This is the main plate of a small indoor robot; 100 are needed a year. It carries 27 kg and everything below mounts to it. Sizes are in mm from its centre, with y to the rear.

- **Wheels:** 155 diameter, inner faces at x = ±181.5, axle 25.4 below the plate.
- **Bearing blocks:** 19 thick, under x = ±160.5, each with 1/4-20 screws at y = ±25.4.
- **Motors:** they rise through the plate at x = ±121, up to 56 wide, from y = -35 to 146.
- **Casters:** at y = ±185, each with a 19.9 boss 7.5 high and three #6 screws, equally spaced at radius 22, one of them toward the plate's edge.
- **Upper-deck posts:** 1/4-20 screws at (±163, ±100).
- **Circuit boards:** M3 standoffs on 67 x 67 about y = 10, and on 90 x 80 about y = 157.
- **Sensor stands:** pairs of #6 screws, 44 apart at radius 217, round front and rear.

Cables must pass through and be tied down.

The plate needs many fixings, so I rout it from 9.5 mm HDPE, where the small screws form their own threads. HDPE creeps under a lasting load, so the narrow strips beside the motors need a load test.

The outline is a 451 mm disc. Wheel notches start at x = 171.5, just outside the blocks and 10 mm from the tyres. Ellipses of 203 x 63.5 mm clear the motors and leave a strip at least 18.7 mm wide for the block screws. Those screws are countersunk, so payload sits flat.

Caster pockets are 20 mm across and take side loads on the boss. Pockets and caster screw holes are 8 mm deep from below, which leaves 1.5 mm closed above them. Two 16 mm holes pass cables. Ten pairs of rim holes, 26° apart at each end, leave room for more sensors.

The model, in CadQuery:

```python
"""Lower deck."""

from math import atan2, cos, degrees, radians, sin, sqrt
import cadquery as cq

CLEAR_QUARTER = 6.8
PILOT_6 = 2.8
PILOT_M3 = 2.4
SINK_D, SINK_ANGLE = 12.9, 82  # for 1/4-20 flat heads, ASME B18.3
EDGE = 0.3
BLOCK_IN = 151
BLOCK_T = 19
BLOCK_MID = BLOCK_IN + BLOCK_T / 2
DECK_SCREW_PITCH = 50.8
WORM_X = 121
DECK_D = 451
DECK_T = 9.5
NOTCH_X, NOTCH_L, NOTCH_R, NOTCH_TIP_R = 171.5, 165, 16, 4
OPENING_Y, OPENING_L, OPENING_W = 50.8, 203, 63.5
CABLE_HOLE_D, CABLE_HOLE_Y = 16, 82
RIM_HOLE_R, RIM_HOLE_PITCH, RIM_HOLE_STEP = 217, 44, 26
BLIND_DEPTH = 8
POST_AT = [(sx * 163, sy * 100) for sx in (1, -1) for sy in (-1, 1)]
SWIVEL_Y = 185
PLATE_HOLE_R = 22
PLATE_POCKET_D = 20
RIM_HOLE_LINE = sqrt(RIM_HOLE_R**2 - (RIM_HOLE_PITCH / 2) ** 2)
STACK_Y = 10
STACK_PITCH = (67, 67)
POWER_Y = 157
POWER_PITCH = (90, 80)
DECK_TIES = [(66, 72, 0), (-66, 72, 0), (78, -22, 0), (-78, -22, 0), (-108, -116, 0), (56, -112, 100), (78, -100, -75),
             (-104, -62, 0), (-124, -76, 180), (-66, 22, 90), (-50, -118, 280), (48, -6, 270), (-48, -6, 90), (84, 157, 0)]
PACK_PLUG_Y = -92
UNDER_TIES = [(s * 30, PACK_PLUG_Y, 180) for s in (1, -1)]
TIE_REACH = 8


def polar(radius, angle):
    return radius * cos(radians(angle)), radius * sin(radians(angle))


def corners(pitch, centre=(0, 0)):
    return [(centre[0] + sx * pitch[0] / 2, centre[1] + sy * pitch[1] / 2) for sx in (-1, 1) for sy in (-1, 1)]


def tie_screws(ties):
    return [(x + polar(TIE_REACH, a + 90)[0], y + polar(TIE_REACH, a + 90)[1]) for x, y, a in ties]


PLATE_HOLES = [polar(PLATE_HOLE_R, a) for a in (-90, 30, 150)]
RIM_HOLE_HALF = degrees(atan2(RIM_HOLE_PITCH / 2, RIM_HOLE_LINE))
RIM_HOLES = [polar(RIM_HOLE_R, end + k * RIM_HOLE_STEP + s * RIM_HOLE_HALF) for end in (-90, 90) for k in range(-2, 3) for s in (-1, 1)]
DECK_SCREW_AT = corners((2 * BLOCK_MID, DECK_SCREW_PITCH))
CABLE_HOLES = [(0, -CABLE_HOLE_Y), (0, CABLE_HOLE_Y)]
CASTER_SCREW_AT = [(s * x, s * (y - SWIVEL_Y)) for s in (1, -1) for x, y in PLATE_HOLES]
SWIVEL_AT = [(0, -SWIVEL_Y), (0, SWIVEL_Y)]
STACK_HOLES, POWER_HOLES = corners(STACK_PITCH, (0, STACK_Y)), corners(POWER_PITCH, (0, POWER_Y))


def lower_deck_blank():
    notches = (
        cq.Workplane("XY")
        .pushPoints([(NOTCH_X + NOTCH_L / 2, 0), (-NOTCH_X - NOTCH_L / 2, 0)])
        .rect(NOTCH_L, NOTCH_L)
        .extrude(DECK_T)
        .edges("|Z")
        .fillet(NOTCH_R)
    )
    openings = (
        cq.Workplane("XY")
        .pushPoints([(WORM_X, OPENING_Y), (-WORM_X, OPENING_Y)])
        .ellipse(OPENING_W / 2, OPENING_L / 2)
        .extrude(DECK_T)
    )
    return (
        cq.Workplane("XY")
        .circle(DECK_D / 2)
        .extrude(DECK_T)
        .cut(notches)
        .edges("|Z")
        .filter(lambda e: abs(e.Center().x) > NOTCH_X + NOTCH_R + 1)
        .fillet(NOTCH_TIP_R)
        .cut(openings)
    )


deck = (
    lower_deck_blank()
    .faces(">Z")
    .workplane(origin=(0, 0, 0))
    .pushPoints(DECK_SCREW_AT)
    .cskHole(CLEAR_QUARTER, SINK_D, SINK_ANGLE)
    .pushPoints(POST_AT)
    .hole(CLEAR_QUARTER)
    .pushPoints(CABLE_HOLES)
    .hole(CABLE_HOLE_D)
    .pushPoints(RIM_HOLES + tie_screws(DECK_TIES + UNDER_TIES))
    .hole(PILOT_6)
    .pushPoints(STACK_HOLES + POWER_HOLES)
    .hole(PILOT_M3)
)

# blind holes from below
blind_holes = (
    cq.Workplane("XY")
    .pushPoints(CASTER_SCREW_AT)
    .circle(PILOT_6 / 2)
    .pushPoints(SWIVEL_AT)
    .circle(PLATE_POCKET_D / 2)
    .extrude(BLIND_DEPTH)
)
deck = (
    deck.cut(blind_holes)
    .faces("<Z")
    .edges("%CIRCLE")
    .filter(lambda e: abs(e.radius() - PLATE_POCKET_D / 2) < 0.01)
    .chamfer(EDGE)
)

result = deck
```
